- Swings one of three coloured glasses into the light behind a spectrophotometer's exit slit.
- Datum: tip of the pivot post. x runs toward the beam, z up, in mm.
- Post: 6.5 across, with a shoulder at z 2.2 and a washer at z 0.
- Glasses: 8 wide, 14 high, 2 thick, side by side. They stand across the beam at z 32.4, between x 93.2 and 102.2.
- Way in: a light trap's slot, 26 wide, z -0.8 to 2.8, x 68 to 86; then an opening in the box's floor, x 93.7 to 101.7, 32 wide, z 7.4 to 10.4. The part is fitted from below through that opening.
- Cam pin: 4 across, 32 from the pivot at 191 degrees. It moves 2.6 for each change of glass.
- Spring pin: 4 across, at x 35; pull up to 2.4 N.
- Black surroundings; stray light matters.
- Yearly need: 3,000.

Each change must move the glasses by one width, 8 mm, while the cam moves its pin only 2.6 mm. The glasses stand 97.8 mm from the pivot and the pin 32 mm, which gives that ratio at a swing of 4.7 degrees.

One piece of 2 mm aluminium does it, laser cut, folded once and anodised black. The arm lies flat through the trap's slot with 0.8 mm above and below, then turns up through the floor. The fold's inside radius is one thickness.

The frame at the top is 29 mm wide, so it passes the 32 mm opening at assembly. Its window, 22 x 10 mm, leaves the row of glasses a bonding edge of 2 mm above and below and 1 mm at the ends. Near the floor the upright is only 10 mm wide, which leaves room for 8 mm of swing each way.

The pivot hole is 6.8 mm, an easy fit on the post. Both pins press into 3.96 mm holes. That is a bite of only 0.04 mm, and the laser holds about 0.1 mm, so it cuts these two holes at 3.7 mm and they are reamed to size.

The part in CadQuery (millimetres):

```python
"""Filter arm."""

from math import acos, atan2, cos, degrees, dist, radians, sin
import cadquery as cq


def polar(r, angle, about=(0, 0)):
    return about[0] + r * cos(radians(angle)), about[1] + r * sin(radians(angle))


def bearing(a, b):
    return degrees(atan2(b[1] - a[1], b[0] - a[0])) % 360


AXIS = (0, 0)
KNOB = (-124, 118)
BEAM_Y = 103
BEAM_Z = 70
PIN_HOLE = 3.96
ARM_T = 2
FILTER_PIVOT, FILTER_ARM_Z, FILTER_LEVER, FILTER_RHO, FILTER_TAIL = (-92, BEAM_Y), 37.6, 32, 21, 35
FLAG_X = 3.8
FILTER_W = 8
FILTER_H = 14
PIVOT_SPAN = dist(FILTER_PIVOT, KNOB)
LEVER_ANGLE = bearing(FILTER_PIVOT, KNOB) + degrees(acos((FILTER_LEVER**2 + PIVOT_SPAN**2 - FILTER_RHO**2) / (2 * FILTER_LEVER * PIVOT_SPAN)))
FILTER_PINS = [polar(FILTER_LEVER, LEVER_ANGLE), (FILTER_TAIL, 0)]


def lever(hub_r, t, *ends):
    """The flat of a lever: a round hub with a tapered arm to each end."""
    flat = cq.Workplane("XY").circle(hub_r).extrude(t)
    for end in ends:
        length = dist(AXIS, end)
        lean = degrees(acos((hub_r - 5) / length))
        near, far = polar(hub_r, lean), polar(5, lean, (length, 0))
        tapered = (
            cq.Workplane("XY")
            .moveTo(near[0], -near[1])
            .lineTo(far[0], -far[1])
            .threePointArc((length + 5, 0), far)
            .lineTo(*near)
            .threePointArc((-hub_r, 0), (near[0], -near[1]))
            .close()
            .extrude(t)
            .rotate((0, 0, 0), (0, 0, 1), bearing(AXIS, end))
        )
        flat = flat.union(tapered)
    return flat


flag, beam = FLAG_X - FILTER_PIVOT[0], BEAM_Z - FILTER_ARM_Z

# Sheet bent up from the tail to the flag, with an inside radius of ARM_T
strip = (
    cq.Workplane("XZ")
    .moveTo(FILTER_TAIL, 0)
    .lineTo(flag - ARM_T, 0)
    .tangentArcPoint((2 * ARM_T, 2 * ARM_T))
    .lineTo(flag + ARM_T, beam - 8)
    .lineTo(flag, beam - 8)
    .lineTo(flag, 2 * ARM_T)
    .tangentArcPoint((-ARM_T, -ARM_T))
    .lineTo(FILTER_TAIL, ARM_T)
    .close()
    .extrude(5, both=True)
)

# Frame that holds the three filters side by side
flag_plane = cq.Workplane("YZ", origin=(flag, 0, beam))
window = flag_plane.rect(3 * FILTER_W - 2, FILTER_H - 4).extrude(ARM_T).edges("|X").fillet(0.5)
frame = (
    flag_plane.rect(3 * FILTER_W + 5, FILTER_H + 4)
    .extrude(ARM_T)
    .edges("|X")
    .fillet(2)
    .cut(window)
)

pivot_hole = cq.Workplane("XY").circle(3.4).extrude(ARM_T)
pin_holes = cq.Workplane("XY").pushPoints(FILTER_PINS).circle(PIN_HOLE / 2).extrude(ARM_T)

arm = (
    lever(7, ARM_T, *FILTER_PINS)
    .union(strip)
    .union(frame)
    .cut(pivot_hole)
    .cut(pin_holes)
)

result = arm
```
